A threaded rod that limits the lift of a manipulator's arm hangs by a 30 mm wide eye from the middle of this cross shaft, which swings through some 67 degrees in a plain bush in each of two 12 mm cheeks, 298 mm apart inside. With the air let out, the loaded arm pulls the eye with 15 kN. The cheeks end 30 mm above the shaft's axis, which bounds the bushes, and the end caps shared with the other pivots take one M10 countersunk screw each; 60 a year.

This is a beam on two supports, 310 mm between the cheeks' middles, with its load in the centre: 15 x 0.31 / 4 = 1.16 kN m. At 40 mm diameter the stress is 185 MPa, comfortable for C45. At 30 mm it would be 439 MPa, which is too much for a part that holds the arm up. A bush for 40 mm can be 44 mm outside, which leaves 8 mm of cheek above it.

Bright bar already has a surface fit for a slow swing in plain bushes. It is cut to 325 mm, faced and tapped M10 at both ends, and nothing else is machined. The length is 3 mm more than the cheeks measure outside. The caps therefore tighten on the shaft's ends and leave 1.5 mm a side, so the shaft turns freely even if the cheeks stand slightly wide. A 1 mm chamfer helps it through the bushes.

The model, in CadQuery:

```python
"""Limit shaft."""

import cadquery as cq

PITCH = {4: 0.7, 5: 0.8, 6: 1, 8: 1.25, 10: 1.5, 12: 1.75, 16: 2}
CORE = {4: 3.3, 5: 4.2, 6: 5, 8: 6.8, 10: 8.5, 12: 10.2, 16: 14}
RUN_OUT = 2.5
LEAD = 1
CHEEK_T = 12
CHEEK_IN = 149
CHEEK_OUT = CHEEK_IN + CHEEK_T
PIN_THREAD = 26
LIMIT_SHAFT_D = 40
SHAFT_FLOAT = 1.5


def tapped_hole(body, face, d, depth):
    body = body.faces(face).workplane().hole(d, depth)
    return body.faces(face).workplane().hole(CORE[d], depth + RUN_OUT * PITCH[d])


LIMIT_SHAFT_L = 2 * (CHEEK_OUT + SHAFT_FLOAT)
d = LIMIT_SHAFT_D
length = LIMIT_SHAFT_L

part = cq.Workplane("XY").circle(d / 2).extrude(length / 2, both=True)
part = part.faces("<Z or >Z").edges().chamfer(LEAD)
for end in ("<Z", ">Z"):
    part = tapped_hole(part, end, 10, PIN_THREAD)

result = part
```
